This plate is the top of a robot's tool rack. It carries four forks, two to each side, from which tools hang, and a roof-shaped cover between them. Datum: the plate's centre, x toward the forks, y along the rack.
- It lies on two rails that cover x = ±72 to ±92, with M5 threads at x = ±81, y = ±53 and ±107.
- Each fork is screwed down by four M5 at x = 81 and 117, ±27 mm from its own middle at y = ±80. Nothing lies under the outer screws.
- The cover's two inner bars have M5 threads at x = ±35, y = ±114, and may sit 1.5 mm off along y. Its end walls start at y = ±127.
- Parked tools reach in to x = ±145.
- Load per fork: a 20 N tool and a 50 N push from the arm, at x = 189.
- Indoors; 4,000 a year.

The forks load the plate outside its rails, so bending there comes first. One fork's 70 N acts 97 mm beyond the rail's edge, which is 6.8 N m. Half the plate's length at 5 mm thickness has 125·5²/6 = 521 mm³, so the stress is about 13 MPa.

The 5 mm also serve the outer fork screws, which have nothing beneath them. The steel is tapped M5 there, with six turns. The inner screws pass through 5.5 mm holes into the rails, and so hold fork and deck together.

The plate measures 260 by 250 mm. In x it supports each fork out to 130 mm and stays 15 mm clear of the tools. In y it leaves 2 mm to each end wall. Four slots along y take up the bars' 1.5 mm of scatter.

S235 is laser cut, which needs no die for this large blank, then tapped and powder coated.

CAD program (CadQuery, mm):

```python
"""Deck."""

import cadquery as cq

CLEAR = {3: 3.4, 4: 4.5, 5: 5.5, 6: 6.6, 8: 8.5}


class DECK:  # the gable's end walls pass it with 2 to spare at each end
    w, length, t = 260, 250, 5


class GABLE:
    length, end = 260, 3


class GABLE_BAR:  # screwed to the gable first; slots in the deck take up its scatter
    w, screw, screw_x, screw_y, slack = 20, 5, 35, 3, 1.5


class FORK:
    screw_x, screw_y, y = (81, 117), 27, 80


FORK_SCREWS = [(x, side * FORK.screw_y) for x in FORK.screw_x for side in (-1, 1)]
DECK_SCREWS = [(sx * x, sy * FORK.y + y) for sx in (-1, 1) for sy in (-1, 1) for x, y in FORK_SCREWS]
WALL_Y = GABLE.length / 2 - GABLE.end
BAR_Y = WALL_Y - GABLE_BAR.w / 2
BAR_SCREWS = [(sx * GABLE_BAR.screw_x, sy * (BAR_Y - GABLE_BAR.screw_y)) for sx in (-1, 1) for sy in (-1, 1)]
DECK_THREADS = [at for at in DECK_SCREWS if abs(at[0]) == FORK.screw_x[1]]

deck = (
    cq.Workplane("XY")
    .box(DECK.w, DECK.length, DECK.t, centered=(True, True, False))
    .edges("|Z")
    .fillet(3)
    .faces(">Z")
    .workplane(origin=(0, 0, 0))
    .pushPoints([at for at in DECK_SCREWS if at not in DECK_THREADS])
    .hole(CLEAR[5])
    .pushPoints(BAR_SCREWS)
    .slot2D(2 * GABLE_BAR.slack + CLEAR[GABLE_BAR.screw], CLEAR[GABLE_BAR.screw], 90)
    .cutThruAll()
    .pushPoints(DECK_THREADS)
    .hole(5)
)

result = deck
```
